Each hollow leg of a vibration isolation table, 156 mm square with 3 mm walls, is capped by this plate, from which a pendulum carrying 1.94 kN hangs inside the leg on three M6 bolts, set from above, on a 152 mm circle at 30°, 150° and 240°. The pendulum's tube, 50.8 mm in diameter, rises through the middle and must be stopped after 6 mm of sway in any direction, and when the air fails the table top lands on the plate with a flat rubber ring of 130 mm outside and 82 mm inside diameter, wherever in that sway it happens to be. Four M6 screws, 67 mm from the leg's axis both ways, hold the plate to the leg, four small walls are welded under it 83 mm from the axis on the diagonals, and 600 plates are needed a year.

One flat plate hangs the pendulum, stops its sway and catches the top. It is 156 mm square like the leg, laser cut from 6 mm S235, which also takes the welded walls.

The opening is 50.8 + 2 x 6 = 62.8 mm, so its edge is the sway stop in every direction. At full sway the rubber ring's inner edge comes to 41 - 6 = 35 mm from the axis, still 3.6 mm outside the opening, so the ring always lands on steel.

Its outer edge reaches 65 + 6 = 71 mm, while the hanging bolts' heads begin at 69 mm. The hanging bolts are therefore countersunk, and nothing stands proud under the ring. The countersinks use 3.4 mm of the thickness.

The hanging bolts stand only 9 mm inside the leg's walls. The one at 30° takes 42% of the load, and bends the plate with 0.82 kN x 9 mm = 7 N m.

The part in CadQuery (millimetres):

```python
"""Support plate. Caps the leg and carries the isolator; its opening stops the pendulum's swing."""

import math

import cadquery as cq

CLEAR = {3: 3.4, 4: 4.5, 5: 5.5, 6: 6.6, 8: 9, 10: 11}  # clearance holes by thread
SINK = 2.24  # ISO 10642 head, in thread diameters
SWAY = 6
LEG = 156
SHEET = 3
SUPPORT_T = 6
CAP_SCREW_AT = 67
BOLT_ANGLES = (30, 150, 240)
TUBE_D = 50.8
BOLT_CIRCLE = 152


def around(circle, angles):
    """Points on a circle about z."""
    return [(circle / 2 * math.cos(math.radians(a)), circle / 2 * math.sin(math.radians(a))) for a in angles]


def plate(length, width, t, corner):
    return cq.Workplane("XY").box(length, width, t, centered=(True, True, False)).edges("|Z").fillet(corner)


support = (
    plate(LEG, LEG, SUPPORT_T, 2 * SHEET)
    .faces(">Z")
    .workplane(origin=(0, 0, SUPPORT_T))
    .hole(TUBE_D + 2 * SWAY)
    .pushPoints(
        [(x, y) for x in (CAP_SCREW_AT, -CAP_SCREW_AT) for y in (CAP_SCREW_AT, -CAP_SCREW_AT)]
        + around(BOLT_CIRCLE, BOLT_ANGLES)
    )
    .cskHole(CLEAR[6], SINK * 6, 90)
)

result = support
```
